Under the front of a combat robot's keel, something has to hold up the inner front corners of the two floor trays. Please design that piece; we build one robot a year.

The keel is an 80 mm steel tube on the middle plane, and it will be welded to your piece. Its lowest line is 6 mm above the trays' top face. The trays are 2.5 mm sheet, one each side, and each has a 6.6 mm hole 75 mm from the middle plane. M6 x 10 screws come up from below, and there is no access from above once the hull is built. In a hard landing each screw may pull down with 440 N, which is 5 g on the heaviest unit standing on a tray.

The bar fills the 6 mm between keel and trays, so its thickness is settled and its width has to give the strength. The round keel touches it only along the middle, so each end is a cantilever: 440 N × 75 mm = 33 N m. At 20 mm wide the section is 20 × 6² / 6 = 120 mm³, and the stress 275 MPa. S355 stands that; a bar 15 mm wide would reach 367 MPa and yield.

It is laser-cut from plate, 170 mm long, which leaves 10 mm beyond each screw. The two holes are tapped M6 right through. A 10 mm screw, less 2.5 mm of tray, uses the full 6 mm of thread, and no loose nut is needed where no hand can reach. The corners have a 3 mm radius.

The part in FreeCAD (millimetres):

```python
"""Front bar."""

import FreeCAD as App
import Part
from FreeCAD import Vector

LEFT, RIGHT = -1, 1
SIDES = (LEFT, RIGHT)
BAR_T = 6  # floor bars
BARS = {"front": (225, 20, 85, (75,)), "middle": (572, 20, 324, (110, 314)), "rear": (800, 20, 330, (110, 318)), "tail": (950, 20, 88, (60,))}  # x, width, w, w of the screws


def bar_taps(name):
    return [(side * w, 6) for side in SIDES for w in BARS[name][3]] + ([(0, 6)] if name == "tail" else [])


name = "front"

_, wide, w, _ = BARS[name]
bar = Part.makeBox(wide, 2 * w, BAR_T, Vector(-wide / 2, -w, 0))
bar = bar.makeFillet(3, [e for e in bar.Edges if abs(e.CenterOfMass.z - BAR_T / 2) < 1e-6])
for y, d in bar_taps(name):
    bar = bar.cut(Part.makeCylinder(d / 2, BAR_T, Vector(0, y, 0)))

result = bar
Part.show(result)
```
